An open steel housing holds two greased gears on top of an outdoor jack, and its front needs a cover. The housing's end is 70 mm square outside with 6 mm corners, and 62 mm square inside with 2 mm corners. Take that end face and its centre as datum.

Inside, the gears come to within 7.9 mm of the end face. One M3 screw holds the cover from outside, 23.5 mm to the right and 12 mm below the centre. It runs through a 5 mm brass sleeve whose end stands 2.5 mm out of the housing; the cover should rest on it when the screw is tight.

There is no load beyond knocks and the screw's pull. It sees sun, rain and frost, and should keep the grease in and dirt out. 1,000 a year.

Sunlight and a visible place point to ASA, moulded in black. The shape is a shallow lid that parts at its rim, so a plain two-half mould is enough.

The lid covers the housing's 70 mm square and stands 5 mm proud, with a 2 mm rounded edge. Its wall is 2.5 mm, which puts the inner face 2.5 mm outside the housing, exactly on the brass sleeve. The sleeve therefore takes the screw's pull, and the plastic isn't bent inward.

A hollow plug, 61.7 mm square, enters the housing by 6 mm. It locates the lid with 0.15 mm of play on each side, stops it turning about its single screw, and makes a longer path for dirt. It ends 1.9 mm short of the gears. Its rim is only about 1.5 mm thick, to limit sink marks. The lid's border is cored out for the same reason: left solid between the hollow and the outer edge, it would be 5.8 mm wide and 5 mm thick, twice the wall, and would sink in the visible face. So a groove 2.5 mm deep runs in its underside, all round from the plug to 2 mm from the outer edge; that leaves 2.5 mm of face above it and a 2 mm outer wall to stand on the housing. All walls are drafted by 1 to 2°. The screw hole is 3.4 mm.

The model, in CadQuery:

```python
"""Front gear cap."""

import cadquery as cq

CLEAR = {3: 3.4, 4: 4.5, 5: 5.5, 8: 9, 10: 10.5}
TUBE_R = 6
CASE_A = 70
CASE_WALL = 4
GEAR_CAP_H = 5
GEAR_CAP_WALL = 2.5
GEAR_CAP_PLUG = 6
GEAR_CAP_RIM = 2  # outer wall, which stands on the housing
GEAR_CAP_SCREW = (23.5, -12)


def rounded_square(size, radius):
    return cq.Sketch().rect(size, size).vertices().fillet(radius)


def gear_cap_shell():
    """A shallow lid that stands on the housing's end at z = 0, with a plug that enters it."""
    plug = CASE_A - 2 * CASE_WALL - 0.3
    border, depth = CASE_A - 2 * GEAR_CAP_RIM, GEAR_CAP_H - GEAR_CAP_WALL
    groove = (  # cores out the border round the plug, against sink marks
        cq.Workplane("XY")
        .placeSketch(rounded_square(border, TUBE_R - GEAR_CAP_RIM))
        .extrude(depth, taper=1)
        .cut(cq.Workplane("XY").placeSketch(rounded_square(plug, 4)).extrude(depth, taper=-1.5))
    )
    plug_body = (
        cq.Workplane("XY")
        .workplane(invert=True)
        .placeSketch(rounded_square(plug, 4))
        .extrude(GEAR_CAP_PLUG, taper=1.5)
    )
    pocket = (
        cq.Workplane("XY", origin=(0, 0, -GEAR_CAP_PLUG))
        .placeSketch(rounded_square(plug - 3, 2.5))
        .extrude(GEAR_CAP_PLUG + GEAR_CAP_H - GEAR_CAP_WALL, taper=1)
    )
    return (
        cq.Workplane("XY")
        .placeSketch(rounded_square(CASE_A, TUBE_R))
        .extrude(GEAR_CAP_H, taper=2)
        .faces(">Z")
        .edges()
        .fillet(2)
        .union(plug_body)
        .cut(pocket)
        .edges()
        .filter(lambda e: abs(e.Center().z - depth) < 0.01)
        .fillet(0.8)
        .cut(groove)
    )


result = (
    gear_cap_shell()
    .faces(">Z")
    .workplane(origin=(*GEAR_CAP_SCREW, GEAR_CAP_H))
    .hole(CLEAR[3], GEAR_CAP_WALL)
)
```
